Two of the drone's four legs, front right and rear left, meet the body in this socket. Datum: the point where the leg's axis meets the flat, level underside of the body; x left, y aft, for the front right leg.

Going down, the leg's axis moves 0.176 mm toward -x and 0.071 mm toward -y for each millimetre of height. The rear left one is the same, turned half round. The leg is a 22 mm tube whose top is 8 mm from the datum along its axis. An M4 bolt crosses it at 36 mm, running across the aircraft through 4.5 mm holes in the tube. From the body come two M5 x 10 screws, at 23 mm fore and aft; the body takes 4 mm of their length.

A hard landing sends 657 N up the leg and about 90 N across it. Wet fields, chemicals; 20,000 a year.

The level flange and the leaning leg make this awkward to machine from solid, but simple to cast. I use A380, and only the screw threads and the cross hole are drilled afterwards. The casting is painted, because bare A380 corrodes in wet fields and chemicals.

A sleeve round the leg starts at 29 mm outside and tapers for the die. It reaches 50 mm along the axis, so it holds 42 mm of tube. The bore is 22.1 mm at its floor and widens by 0.6° a side, which lets the core out and guides the tube in. Above the leg's end, 0.2 mm away, is a ledge round an 18 mm hole. The bolt's holes let the leg rise 0.5 mm, so in a hard landing it meets the ledge first, and the load goes straight into the flange and not through the bolt.

The flange is a long diamond, 62 x 31 mm, with its length toward the two screws. At 6.5 mm thick it gives M5 the 6 mm of thread that the screws reach. A 4.5 mm hole at 36 mm takes the cross bolt.

CAD program (CadQuery, mm):

```python
"""Leg socket B, the mirror image of the socket for the other two legs.

The origin is the brief's datum, but z runs up the leg's axis; for the front right leg x points aft and y to the right.
"""

import math
import cadquery as cq

DRAFT = 1
LEG_LEAN = 10
LEG_SPLAY = 4
LEG_D = 22
SOCKET_FLOOR = 8
SOCKET_BOLT = 36
SOCKET_EARS = 23


def tan(degrees):
    return math.tan(math.radians(degrees))


def about_y(half):
    return half[::-1] + [(-x, y) for x, y in half]


def moved_in(points, inset):
    """The corners of an anticlockwise polygon whose sides are moved in by inset."""
    corners = []
    for a, b, c in zip(points[-1:] + points[:-1], points, points[1:] + points[:1]):
        m, n = (cq.Vector(p[1] - q[1], q[0] - p[0]).normalized() for p, q in ((a, b), (b, c)))
        corner = cq.Vector(*b) + (m + n) * (inset / (1 + m.dot(n)))
        corners.append((corner.x, corner.y))
    return corners


def outline(points, r, inset=0):
    """Sketch of a polygon with round corners."""
    corners = moved_in(points, inset)
    return cq.Sketch().polygon(corners + corners[:1]).vertices().fillet(r - inset)


def revolved(*profile):
    """Revolves a polygon of (radius, height) points about z."""
    return cq.Workplane("XZ").polyline(profile).close().revolve(360, (0, 0), (0, 1))


def boss(d, z0, z1, draft=DRAFT):
    return revolved((0, z0), (d / 2, z0), (d / 2 - abs(z1 - z0) * tan(draft), z1), (0, z1))


def socket(d, mouth, floor, draft=0, lead=0.5):
    """A bore with a lead-in chamfer, d wide at its floor."""
    r, way = d / 2 + abs(floor - mouth) * tan(draft), math.copysign(lead, floor - mouth)
    return revolved((0, mouth), (r + lead, mouth), (r, mouth + way), (d / 2, floor), (0, floor))


SOCKET_FLANGE = cq.Plane(
    cq.Location((0, 0, 0), (0, 0, 1), 90)
    * cq.Location((0, 0, 0), (1, 0, 0), LEG_SPLAY)
    * cq.Location((0, 0, 0), (0, 1, 0), LEG_LEAN)
)


def make_leg_socket_a(machined=True):
    part = boss(LEG_D + 7, 5, -50)
    part = part.cut(cq.Workplane(SOCKET_FLANGE).rect(80, 80).extrude(20))

    points = about_y([(6, SOCKET_EARS + 8), (15.5, 8), (15.5, -8), (6, -SOCKET_EARS - 8)])
    flange = (
        cq.Workplane(SOCKET_FLANGE)
        .placeSketch(
            outline(points, 5),
            outline(points, 5, 6.5 * tan(12)).moved(cq.Location((0, 0, -6.5))),
        )
        .loft(ruled=True)
    )
    part = part.union(flange)

    part = part.cut(socket(LEG_D + 0.1, -50, -SOCKET_FLOOR + 0.2, draft=0.6))
    part = part.cut(boss(LEG_D - 4, -SOCKET_FLOOR - 1, 6, draft=2))
    if machined:
        part = part.cut(
            cq.Workplane(SOCKET_FLANGE)
            .pushPoints([(0, SOCKET_EARS), (0, -SOCKET_EARS)])
            .circle(5 / 2)
            .extrude(-7)
        )
        part = part.cut(
            cq.Workplane("XZ").center(0, -SOCKET_BOLT).circle(4.5 / 2).extrude(20, both=True)
        )
    return part


machined = True

result = make_leg_socket_a(machined).mirror("YZ")
```
